- Two screws hold a hinge leaf on an inner door's metal rim. Their holes open into a chamber with controlled gas, which must not leak out under the leaf. This piece closes that joint.
- Datum: midpoint between the screws, which are M4 and stand 18 mm above and below it.
- Leaf: flat, 58 mm high, from 21.9 mm on the pin side to 10 mm on the other, with 5 mm corners there.
- Rim: flat from 21 mm on the pin side, where it ends, to 7.5 mm on the other, where it bends away from the leaf with a 3.5 mm radius.
- Gap between leaf and rim when tightened: 0.85 mm.
- The 6 kg door puts about 33 N sideways on the hinge.
- Damp air up to 45 °C, wiping with 70 % ethanol.
- 4,000 a year.

A soft layer squeezed between two flat faces seals round both screws at once. Silicone stands the damp, the warmth and the ethanol. One-millimetre sheet pressed into the 0.85 mm gap is squeezed by 15 %, enough to follow small unevenness without bulging far.

The pad is 29 x 58 mm. It reaches 20 mm toward the pin and 9 mm the other way, so it ends 1 mm inside the rim's edge and the leaf's tip. At the leaf's tip its 4 mm corners stay inside the leaf's. The last 1.5 mm there lies over the rim's bend and is squeezed less or not at all, but 5.25 mm of fully squeezed rubber remains between each hole and the bend. The two 4.5 mm holes clear the screws but leave rubber close round them, where the leak would start.

It is flat with a constant thickness, so a steel-rule die cuts it from sheet and no mould is needed. Nothing but the tightening of the screws sets the squeeze, so assembly has to control it.

CAD program (CadQuery, mm):

```python
"""Hinge pad."""

import cadquery as cq

RIM_PITCH = 36
FRAME_HINGE_LENGTH = 58
HINGE_PAD = 1

width = 29
length = FRAME_HINGE_LENGTH
t = HINGE_PAD
corner = 4
at = (-5.5, 0)
spots = [(0, -RIM_PITCH / 2), (0, RIM_PITCH / 2)]
d = 4.5

plate = (
    cq.Workplane("XY")
    .center(*at)
    .rect(width, length)
    .extrude(t)
    .edges("|Z")
    .fillet(corner)
)

result = plate.cut(cq.Workplane("XY").pushPoints(spots).circle(d / 2).extrude(t))
```
